Two rubber dampers carry a drone's camera, and each needs a core that hangs from a cast rail, 20,000 a year. Heights are from the rail's underside.

- **Rail:** 1.2 thick, with a 2.9 hole. A 2.5 mm sheet lies on top of it.
- **Screw:** an M2×6 comes down through sheet and rail. Nobody can reach the core with a tool while it is driven.
- **Damper:** grips a 2.8 core and needs 6.2 between its end faces, which are 3.9 across. It goes on the core first. Core and damper then enter the camera's carrier together from below, through a web with a 4.2 hole.
- **Carrier:** a cup round the damper, 6.2 inside and 7.8 outside, its underside 6.3 below the rail. The core must stop it after 0.4 of drop.

The screw has to pull against something that can't spin, so the core ends in a knurled spigot, 3.0 across and 1 long, pressed into the 2.9 hole. Brass C360 suits it: it turns, knurls and taps cleanly at this size.

Below the spigot a collar, 4.1 across and 0.5 thick, seats on the rail. It covers the damper's 3.9 end face and still passes the 4.2 hole in the carrier.

The 2.8 sleeve follows for 6.2, the damper's fitted length. It ends at a flange 7.2 across and 0.6 thick, whose top lies 6.7 below the rail. That is 0.4 under the cup, and it overlaps the cup's 6.2 bore by 0.5 all round, so it is the lower stop.

The M2 thread runs right through. The screw reaches 3.5 below the sheet and the spigot starts 0.2 below it, which gives 3.3 of thread.

CAD program (CadQuery, mm):

```python
"""Damper bush. z = 0 is the collar's face under the cast rail. The knurled spigot is pressed into the rail, so the bush stands still while its screw is driven."""

import cadquery as cq

M2 = 2
SLEEVE_D = 2.8
BOARD_T = 1.2
YOKE_BARREL = 2.5
SPIGOT_D = 3
SPIGOT_L = 1
BUSH_COLLAR = 4.1
BUSH_COLLAR_T = 0.5
BUSH_FLANGE = 7.2
BUSH_FLANGE_T = 0.6
BUSH_L = BUSH_COLLAR_T + 2 * YOKE_BARREL + BOARD_T


bush = (
    cq.Workplane("XZ")
    .polyline([
        (0, SPIGOT_L), (SPIGOT_D / 2 - 0.2, SPIGOT_L), (SPIGOT_D / 2, SPIGOT_L - 0.2), (SPIGOT_D / 2, 0), (BUSH_COLLAR / 2, 0), (BUSH_COLLAR / 2, -BUSH_COLLAR_T),
        (SLEEVE_D / 2, -BUSH_COLLAR_T), (SLEEVE_D / 2, -BUSH_L), (BUSH_FLANGE / 2, -BUSH_L), (BUSH_FLANGE / 2, -BUSH_L - BUSH_FLANGE_T), (0, -BUSH_L - BUSH_FLANGE_T),
    ])
    .close()
    .revolve(360, (0, 0, 0), (0, 1, 0))
    .faces(">Z")
    .workplane(origin=(0, 0, 0))
    .hole(M2)
)

result = bush
```
